The brush housing of a robot vacuum rocks by 5.5° on two 5 mm pegs, and this small part keeps one peg from lifting out. The peg's axis lies in the top face of the robot's floor, where a half-round groove carries it from below. Measured from that axis, the floor has one hole of 2.45 mm for a thread-forming screw, 8 mm aft. A slot for the housing's arm begins 4.2 mm to one side of the hole's centre. A customer's hand on the brush can push up with 20 N, or 10 N at each peg. Fine dust gets in and nobody will grease it. The year's quantity is 400,000.

The peg rocks dry and in dust, so I choose acetal, moulded. It forms the upper half of the bearing: a groove of 5.25 mm diameter under an arch of 4.5 mm radius, with 1.9 mm of material over the peg.

The arch stands on a plate 8 mm wide, 17 mm long and 2 mm thick, with a 3.3 mm hole for the screw. The width leaves 0.2 mm to the arm's slot. The plate runs 4 mm past the screw as a heel. When the peg lifts with 10 N, the clamp levers on that heel and the screw holds 10 × 12 / 4 = 30 N.

The weakest section is beside the hole, 4.7 × 2 mm: 6 × 10 × 8 / (4.7 × 2²) = 26 MPa, less than half of what acetal yields at. The clamp is symmetrical side to side, so one moulding serves both pegs.

The part in OpenSCAD (millimetres):

```openscad
// Pivot clamp. Holds a peg of the brush housing down in its groove; its screw stands on the origin.

$fn = 96;
eps = 0.01;

WALL = 2;
CLEAR = 3.3;

BRUSH_PIVOT_Y = -70;
BRUSH_PEG_D = 5;
BRUSH_CLAMP_Y = BRUSH_PIVOT_Y + 8;

peg = BRUSH_PIVOT_Y - BRUSH_CLAMP_Y;

module rect(x0, x1, y0, y1, r = 0) {
    offset(r = r) offset(delta = -r)
        translate([x0, y0]) square([x1 - x0, y1 - y0]);
}

// An outline in y and z, extruded along x.
module along_x(start, end) {
    translate([start, 0, 0]) rotate([90, 0, 90])
        linear_extrude(end - start) children();
}

difference() {
    union() {
        linear_extrude(WALL) rect(-4, 4, peg - 5, 4, 1.5);
        along_x(-3.9, 3.9) intersection() {
            translate([peg, 0]) circle(d = BRUSH_PEG_D + 4);
            rect(-20, 20, 0, 20);
        }
    }
    along_x(-5, 5) translate([peg, 0]) circle(d = BRUSH_PEG_D + 0.25);
    translate([0, 0, -eps]) cylinder(d = CLEAR, h = WALL + 2 * eps);
}
```
